At the lower rear edge of a welded equipment frame, a rail ties two corner uprights together. They are 50 mm square and stand 1040 mm apart, face to face. Measured from the rail's middle, a 50 mm square post stands on top at 0 and a 50 mm square cross rail meets the front face at 0. Together they bring down at most 1 kN. A catch for a removable cover sits on the rear face at +24, on two M5 screws 15 mm apart, one above the other. The same face also needs single M5 holes at -465 and 0, at mid-height. After welding, the whole frame is zinc plated in a bath. We build 200 frames a year with one such rail in each.

This is a beam with its load in the middle. Taken as simply supported, which is worse than welded ends, it sees 1000 x 1.04 / 4 = 260 N m.

Square tube 50 x 50 x 5 in S235 has a section modulus of about 11.4 cm³, so the stress is 23 MPa and the sag about 0.4 mm. Its width also matches the uprights, the post and the cross rail, so their faces lie flush. It is sawn square to 1040 mm.

The catch's two M5 holes are tapped straight into the 5 mm rear wall, 7.5 mm above and below mid-height, where bending stress is low. Two more M5 holes stand at -465 and 0. All are made after welding, so they keep their places.

With both ends welded shut, the plating bath can leave the tube only through its holes, and these four alone do not drain it. With the rear face down and level, all four lie underneath and no air gets in to let the liquid out. With the frame upright, 10 mm of liquid, about 0.4 litres, would stay below the lowest hole, and could seep out later and rust the frame. So the rail has a 10 mm drain hole through the bottom wall, 25 mm from each end. The frame drips upright, while air enters by the M5 holes. Even fully rigid ends bring only half of the 260 N m there, so the rail stays strong enough.

The model, in OpenSCAD:

```openscad
// Rear bottom rail.

$fn = 96;

TUBE = 50;
TUBE_WALL = 5;
TUBE_R = 7;
FRAME_X = 570;
BAY_X = FRAME_X - TUBE;
CATCH_PITCH = 15;
REAR_RAIL_HOLES = [[-465, 0], [0, 0], [24, -CATCH_PITCH / 2], [24, CATCH_PITCH / 2]];
HOLE_D = 5;
DRAIN_D = 10;
DRAIN_X = BAY_X - 25;

module plate(width, height, radius) {
    offset(r = radius)
        square([width - 2 * radius, height - 2 * radius], center = true);
}

module box_tube(width, height, wall, radius, length) {
    linear_extrude(length, center = true)
        difference() {
            plate(width, height, radius);
            plate(width - 2 * wall, height - 2 * wall, radius - wall);
        }
}

module rail() {
    difference() {
        rotate([90, 0, 90])
            box_tube(TUBE, TUBE, TUBE_WALL, TUBE_R, 2 * BAY_X);

        rotate([90, 0, 0])
            for (hole = REAR_RAIL_HOLES)
                translate(hole)
                    cylinder(d = HOLE_D, h = TUBE);

        // Through the bottom wall only: these drain the plating bath.
        for (x = [-DRAIN_X, DRAIN_X])
            translate([x, 0, -TUBE])
                cylinder(d = DRAIN_D, h = TUBE);
    }
}

rail();
```
